- On the two long fingers of a hand exoskeleton, a push tape leaves the drive and crosses the knuckle to a rail on the finger. This part guides it where the rail can't reach.
- Datum: the knuckle, measured along the tape. The drive's face is 5.5 mm behind it; the rail ends 15 mm in front of it.
- The rail has a socket, 7.4 × 2.8 mm and 10 mm deep, centred on the tape.
- Tape: greased steel strips, 6 mm wide and 1.5 mm thick together. It slides 50 mm.
- A steel leaf lies 3.8 mm above the tape's middle.
- The tape pushes with up to 38 N and turns by up to 80° at the mouth.
- If the finger bends back, this part meets the drive and stops it.
- Two a hand, 80 a year.

The part sticks out 15 mm, with the tape pushing sideways at its end. That asks for metal: hard-drawn flat tube in stainless 304, sawn to length.

The tube is 7 × 2.4 mm outside with a 0.2 mm wall. Inside, 6.6 × 2.0 mm leaves the tape 0.3 mm at each side and 0.5 mm in height. Outside, 0.2 mm all round is left in the socket for epoxy.

With the tape turned near 80°, nearly all of its 38 N acts across the tube. At the socket's mouth that gives 38 × 15 / 2.94 = 194 MPa, which hard-drawn 304 bears easily.

It is 25 mm long: 10 mm seated and 15 mm out, as far as the knuckle. With the finger straight, the unguided tape behind it shrinks from 20.5 to 5.5 mm. The tape runs 16 mm above the knuckle, so a bend of 80° adds 16 × 1.396 = 22 mm to both: 28 mm instead of 43. After sawing, the tube is tumbled to round the edges over which the tape runs.

The model, in FreeCAD:

```python
"""Guide tube. Hard-drawn flat tube, along z from the end that is seated."""

import FreeCAD as App
import Part
from FreeCAD import Vector

TUBE_SIZE = (7, 2.4)
TUBE_WALL = 0.2
TUBE_CORNER = 0.4
TUBE_SEAT = 10
LONG_TUBE = 15


def rounded_bar(width, depth, radius, length):
    bar = Part.makeBox(width, depth, length, Vector(-width / 2, -depth / 2, 0))
    corners = [e for e in bar.Edges if abs(e.CenterOfMass.z - length / 2) < 1e-6]
    return bar.makeFillet(radius, corners)


length = TUBE_SEAT + LONG_TUBE
outer = rounded_bar(*TUBE_SIZE, TUBE_CORNER, length)
inner = rounded_bar(
    TUBE_SIZE[0] - 2 * TUBE_WALL, TUBE_SIZE[1] - 2 * TUBE_WALL, TUBE_CORNER - TUBE_WALL, length
)

result = outer.cut(inner)
Part.show(result)
```
